- Guides the rod of an electric cylinder where it leaves the body. The machine outside takes all side load; the bush carries a share of the rod's 5 kg and steers the rod during assembly.
- Rod: hard chromed, 55.98 mm across, 305 mm of travel at up to 200 mm/s, some 3,000 km in its life.
- Seat in the aluminium front head, measured from the mounting face: bore 76 mm down to 20.2 mm, then 64 mm down to 57.7 mm.
- A seal plate closes the seat, with its rear face at 17.0 mm.
- The body runs at up to 80 °C. Food is near, and the rod seal in front keeps water out.
- Quantity: 250 a year.

With hardly any side load, the bush needs low friction and long wear more than strength. Fifty newtons over 56 x 40 mm is only 0.02 MPa. PTFE-filled acetal suits that and won't score the chrome. It is turned from tube, with seat, bore and grooves in one chucking.

The body is 0.07 mm larger than its 64 mm seat and is pressed in. A 74 x 3 mm flange sits between the head and the seal plate, so the bush can't walk out if the press fit relaxes.

The bore is made 56.22 mm. Pressing in closes it by about 0.07 mm, which leaves 0.17 mm of play. Acetal swells inwards as it warms in the head, and about 0.1 mm should remain at 80 °C.

Two grooves, 4 mm wide and 58 mm across, hold food-grade grease.

The part in OpenSCAD (millimetres):

```openscad
// Rod bush. z = 0 is the flange's front face, 17.2 behind the head's mounting face; z points to the rear, into the head.

$fn = 180;

PRESS = 0.07;  // interference between made pieces
ROD_D = 56;
BUSH_OD = 64;
BUSH_L = 40;
BUSH_FLANGE_D = 74;
BUSH_FLANGE = 3;  // trapped between head and seal plate
BUSH_BORE = ROD_D + 0.22;  // leaves 0.17 of play when it is pressed in, and 0.1 at 80 C
BUSH_GROOVES = [11, 25];  // packed with food-grade grease
BUSH_GROOVE_W = 4;
BUSH_GROOVE_D = ROD_D + 2;

// Outlines as (diameter, z), with their chamfers
BUSH_OUT = [  // front to rear
    [BUSH_FLANGE_D - 2 * 0.4, 0],
    [BUSH_FLANGE_D, 0.4],
    [BUSH_FLANGE_D, BUSH_FLANGE - 0.4],
    [BUSH_FLANGE_D - 2 * 0.4, BUSH_FLANGE],
    [BUSH_OD + PRESS, BUSH_FLANGE],
    [BUSH_OD + PRESS, BUSH_L - 1.5],
    [BUSH_OD + PRESS - 2 * 0.5, BUSH_L]
];
BUSH_IN = [  // rear to front
    [BUSH_BORE + 2 * 1, BUSH_L],
    [BUSH_BORE, BUSH_L - 1],
    [BUSH_BORE, 0.5],
    [BUSH_BORE + 2 * 0.5, 0]
];


// A half section through points (diameter, z).
module half_section(points) {
    polygon([for (p = points) [p[0] / 2, p[1]]]);
}

module band(d0, d1, z, width) {
    half_section([[d0, z], [d1, z], [d1, z + width], [d0, z + width]]);
}

module bush() {
    rotate_extrude()
        difference() {
            half_section(concat(BUSH_OUT, BUSH_IN));
            for (z = BUSH_GROOVES)
                band(ROD_D, BUSH_GROOVE_D, z, BUSH_GROOVE_W);
        }
}

bush();
```
